Design the right side of a benchtop pipetting cabinet, which shows the work area and helps to carry the roof and door, about 8 kg. From the cabinet's centre (x), the door's front face (y) and the bench (z), its outside lies at x = 350 and its top at z = 730; it meets the base's underside (z = 40, out to x = 318), the roof's downturned lip (x = 300, z = 708 to 730), the rear panel at y = 533.5 and, at y = 18, a trim and a door stay's track with screws at x = 322 and 287.5. The rear of a gantry stands behind y = 404 up to z = 484; below z = 141 lie electrics, whose fan, with 1,600 mm² of opening, draws air through this side, and a mains inlet, with barbs 1.6 mm behind its flange, snaps into a 27.5 × 47.5 mm hole at y = 460, z = 102. The side's earth lead goes to an M4 stud at x = 337, y = 533.5, z = 116. Yearly need: 300.

This side joins the base, roof, rear panel and front parts, and nearly half of it is window. A single 1.5 mm steel sheet does that, laser-cut, folded and powder coated, with no tool of its own.

Top and bottom turn inward with a 32 mm outer radius. The lower lip then lies flat under the base for 26 mm, and the upper one turns down 22 mm against the roof's lip. The front flange is 67 mm wide, because the stay's track is screwed on further in than the trim. The rear one needs only 25 mm. Both end 8 mm below the top bend, so the folds don't run into each other.

Roof and rear panel screw into clinch nuts, as the sheet alone would hold about two turns of M4.

The window's lower edge steps up to z = 520 behind y = 373, so plain sheet covers the rear of the gantry. Eleven slots of 8 × 40 mm give 11 × 306 = 3,370 mm², about twice the fan's opening. Cut edges are broken by 0.3 mm for the hands.

The mains inlet snaps onto bare steel. Powder adds 0.06 to 0.1 mm a face, which would make the sheet 1.64 to 1.72 mm thick there, and the barbs, 1.6 mm behind the flange, would fall 0.04 to 0.12 mm short of its back. So the hole's edge and 3 mm around it on both faces are masked before coating, because the inlet's flange reaches up to 2 mm past the hole and must not sit on powder; the bare 1.52 mm leaves the barbs 0.08 mm. Once the inlet is in, the steel still bare around it is touched up with paint against rust.

The part in CadQuery (millimetres):

```python
"""Right shell. Sizes are from the cabinet's datum; at the end the part is moved, so that its origin is the point x = 321, y = 275.75, z = 38.48."""

import cadquery as cq

CLEAR = {3: 3.4, 4: 4.5}
CLINCH_HOLE = 5.4
STUD = 4
SKIN = 1.52
PLATE = 1.9
EDGE_BREAK = 0.3  # brushed on the cut edges that a hand meets
HALF, HEIGHT, CORNER, FOOT_HIGH, LIP = 350, 730, 32, 40, 22
LEDGE = 25
ROOF_RIGHT = 300
LEFT, FRONT, BACK, BOTTOM = 292, 18, 533.5, FOOT_HIGH - SKIN
SIDE_WINDOW, WINDOW_RADIUS = ((88, 167), (373, 167), (373, 520), (490, 520), (490, 672), (88, 672)), 20
VENT = (8, 40)
INLET_HOLE = (27.5, 47.5)  # its edge and 3 mm around it on both faces are masked from powder, so that the inlet's barbs lock
TRIM_MIDDLE = (116 + HEIGHT) / 2
TRACK_END = 22
TRACK_FOOT = 12
SLOT = 378.1, 556.2  # lower and upper end of the slot in the door stay's track; its top stops the door
TRACK_LEFT, TRACK_BOTTOM, TRACK_TOP = 283, SLOT[0] - TRACK_END, SLOT[1] + TRACK_END


def flange(sheet, left, bottom, top, edge, way):
    """Folds the wall inward at its front or back edge, with a relief at each end of the bend."""
    outer, relief = 2 * SKIN, 3 * SKIN
    notch = cq.Workplane("XY", origin=(HALF, edge, (bottom + top) / 2)).box(
        4 * SKIN, 2 * relief, top - bottom + 2 * SKIN
    )
    fold = (
        cq.Workplane("XY", origin=(0, edge, bottom))
        .moveTo(left, 0)
        .lineTo(HALF - outer, 0)
        .tangentArcPoint((HALF, way * outer), relative=False)
        .lineTo(HALF, way * relief)
        .lineTo(HALF - SKIN, way * relief)
        .lineTo(HALF - SKIN, way * outer)
        .tangentArcPoint((HALF - outer, way * SKIN), relative=False)
        .lineTo(left, way * SKIN)
        .close()
        .extrude(top - bottom)
    )
    return sheet.cut(notch).union(fold)


def deburr(sheet, gauge, size):
    """Breaks the cut edges of a sheet on both sides. Holes come after it: clinch parts need them sharp."""
    body = sheet.val()

    def is_cut(face):
        return 2 * face.Area() / face.outerWire().Length() < gauge

    def is_rim(edge):
        return sum(is_cut(face) for face in edge.ancestors(body, "Face")) == 1

    return sheet.edges().filter(is_rim).chamfer(size)


# The wall, with its bottom flange, its top and the lip along the roof
side = (
    cq.Workplane("XZ", origin=(0, BACK, 0))
    .moveTo(LEFT, BOTTOM)
    .lineTo(HALF - CORNER, BOTTOM)
    .tangentArcPoint((HALF, BOTTOM + CORNER), relative=False)
    .lineTo(HALF, HEIGHT - CORNER)
    .tangentArcPoint((HALF - CORNER, HEIGHT), relative=False)
    .lineTo(ROOF_RIGHT + 2 * SKIN, HEIGHT)
    .tangentArcPoint((ROOF_RIGHT, HEIGHT - 2 * SKIN), relative=False)
    .lineTo(ROOF_RIGHT, HEIGHT - LIP)
    .lineTo(ROOF_RIGHT + SKIN, HEIGHT - LIP)
    .lineTo(ROOF_RIGHT + SKIN, HEIGHT - 2 * SKIN)
    .tangentArcPoint((ROOF_RIGHT + 2 * SKIN, HEIGHT - SKIN), relative=False)
    .lineTo(HALF - CORNER, HEIGHT - SKIN)
    .tangentArcPoint((HALF - SKIN, HEIGHT - CORNER), relative=False)
    .lineTo(HALF - SKIN, BOTTOM + CORNER)
    .tangentArcPoint((HALF - CORNER, BOTTOM + SKIN), relative=False)
    .lineTo(LEFT, BOTTOM + SKIN)
    .close()
    .extrude(BACK - FRONT)
)
side = flange(side, TRACK_LEFT, 145, 690, FRONT, 1)
side = flange(side, HALF - LEDGE, 80, 690, BACK, -1)

# Window, vents and inlet
window = (
    cq.Workplane("YZ", origin=(HALF, 0, 0))
    .polyline(SIDE_WINDOW)
    .close()
    .extrude(2 * SKIN, both=True)
    .edges("|X")
    .fillet(WINDOW_RADIUS)
)
vents = (
    cq.Workplane("YZ", origin=(HALF, 226, 107))
    .rarray(20, 1, 11, 1)
    .slot2D(VENT[1], VENT[0], 90)
    .extrude(2 * SKIN, both=True)
)
inlet = (
    cq.Workplane("YZ", origin=(HALF, 460, 102))
    .rect(INLET_HOLE[1], INLET_HOLE[0])
    .extrude(2 * SKIN, both=True)
    .edges("|X")
    .fillet(1)
)
side = side.cut(window).cut(vents).cut(inlet)
side = deburr(side, SKIN, EDGE_BREAK)

# Clearance holes
shell_screws = (
    cq.Workplane("XY", origin=(304, 275, BOTTOM))
    .rarray(1, 175, 1, 3)
    .circle(CLEAR[4] / 2)
    .extrude(8)
)
trim_screws = (
    cq.Workplane("XZ", origin=(322, FRONT + SKIN, TRIM_MIDDLE))
    .rarray(1, 223, 1, 3)
    .circle(CLEAR[4] / 2)
    .extrude(10)
)
track_screws = (
    cq.Workplane("XZ", origin=(TRACK_LEFT + 4.5, FRONT + SKIN, (TRACK_BOTTOM + TRACK_TOP) / 2))
    .rarray(1, TRACK_TOP - TRACK_BOTTOM - TRACK_FOOT, 1, 2)
    .circle(CLEAR[3] / 2)
    .extrude(6)
)
side = side.cut(shell_screws).cut(trim_screws).cut(track_screws)

# The hole for the earth stud
earth = cq.Workplane("XZ", origin=(337, BACK, 116)).circle(STUD / 2).extrude(SKIN)
side = side.cut(earth)

# Holes for self-clinching nuts
roof_screws = (
    cq.Workplane("YZ", origin=(ROOF_RIGHT - PLATE, 280, HEIGHT - 13))
    .rarray(200, 1, 3, 1)
    .circle(CLINCH_HOLE / 2)
    .extrude(8)
)
rear_screws = (
    cq.Workplane("XZ", origin=(337, BACK + SKIN, 420))
    .rarray(1, 250, 1, 3)
    .circle(CLINCH_HOLE / 2)
    .extrude(8)
)
side = side.cut(roof_screws).cut(rear_screws)

# The piece's origin is the middle of its block's underside
result = side.translate((-(LEFT + HALF) / 2, -(FRONT + BACK) / 2, -BOTTOM))
```
